An air bearing pad must be pressed against a granite face by springs and still tilt freely. This part carries the spring force to the pad.

Lengths run from the centre of the pad's ball seat, away from the granite.

- The pad has a 16 mm spherical seat in a 17 mm socket, and its back is at 6. An O-ring, 15 x 2, in the socket from 1.2 to 4 must snap in behind this part and hold the pad on.
- Two disc springs, 25 x 12.2, are stacked about 3.6 high when set (3.8 at the lightest setting), and push with 1 to 2.6 kN.
- Behind them is a fixed sleeve, 52 long, with a 12 H7 bore. This part slides in it by about 0.03 mm as the frame warms.
- It must not drop out of the sleeve when the pad is taken off; a DIN 6799 clip of size 9 fits behind the sleeve.
- Needed: 84 a year.

The ball rocks under 2.6 kN for years, so it needs a hard surface. I turn the part from 42CrMo4 bar in two chuckings and harden the ball.

From the front there is a 16 mm half-ball, then a step down to a 15 mm waist at 1.2, where the O-ring snaps in. The waist carries 2,600 / 177 = 15 MPa. An 18 mm collar from 8 to 10 takes the springs' inner rims and stays 2 mm clear of the pad's back.

The shank is 11.96, which leaves at least 0.04 mm in the sleeve: it slides without much tilt. With the springs set, the sleeve ends at about 65.6, or 65.8 at the lightest setting. The clip's groove starts at 66.5, so at least 0.6 mm stays free and the clip never takes the spring force. The shank ends at 71.

The model, in build123d:

```python
"""Pad plunger. Presses a counter-pad on: the frame may grow or shrink 0.03 against the granite, and the force changes by only 0.1 kN."""

from dataclasses import dataclass
from build123d import *

KEEPER_Z = 1.2
PLUNGER_D = 12
PLUNGER_PLAY = 0.04
PLUNGER_COLLAR = 18
PLUNGER_COLLAR_T = 2
PLUNGER_L = 71
CLIP_GROOVE = 9
CLIP_T = 1.1
CLIP_Z = 66.5


@dataclass
class Stud:
    """A ball-ended adjusting stud; its origin is the ball's centre."""
    name: str
    d: int
    pitch: float
    ball: int
    length: int
    flats: int
    nut_af: int
    nut_h: int

    @property
    def neck(self):
        return self.ball / 2 + 2

    @property
    def waist(self):
        return self.ball - 1


LARGE_STUD = Stud("Large stud", 20, 1.5, 16, 90, 14, 30, 10)


def ball_end(stud, *corners):
    """A ball and the waist behind it; the profile goes on through the corners."""
    r = stud.ball / 2
    with BuildSketch(Plane.XZ) as profile:
        with BuildLine():
            CenterArc((0, 0), r, 270, 90)
            Polyline((r, 0), (r, KEEPER_Z), (stud.waist / 2, KEEPER_Z), (stud.waist / 2, corners[0][1]), *corners, (0, corners[-1][1]), (0, -r))
        make_face()
    revolve(profile.sketch, Axis.Z)


r, neck = (PLUNGER_D - PLUNGER_PLAY) / 2, LARGE_STUD.neck
groove = [(r, CLIP_Z), (CLIP_GROOVE / 2, CLIP_Z), (CLIP_GROOVE / 2, CLIP_Z + CLIP_T + 0.05), (r, CLIP_Z + CLIP_T + 0.05)]
with BuildPart() as plunger:
    ball_end(LARGE_STUD, (PLUNGER_COLLAR / 2, neck - PLUNGER_COLLAR_T), (PLUNGER_COLLAR / 2, neck), (r, neck), *groove, (r, PLUNGER_L - 0.5), (r - 0.5, PLUNGER_L))

result = plunger.part
```
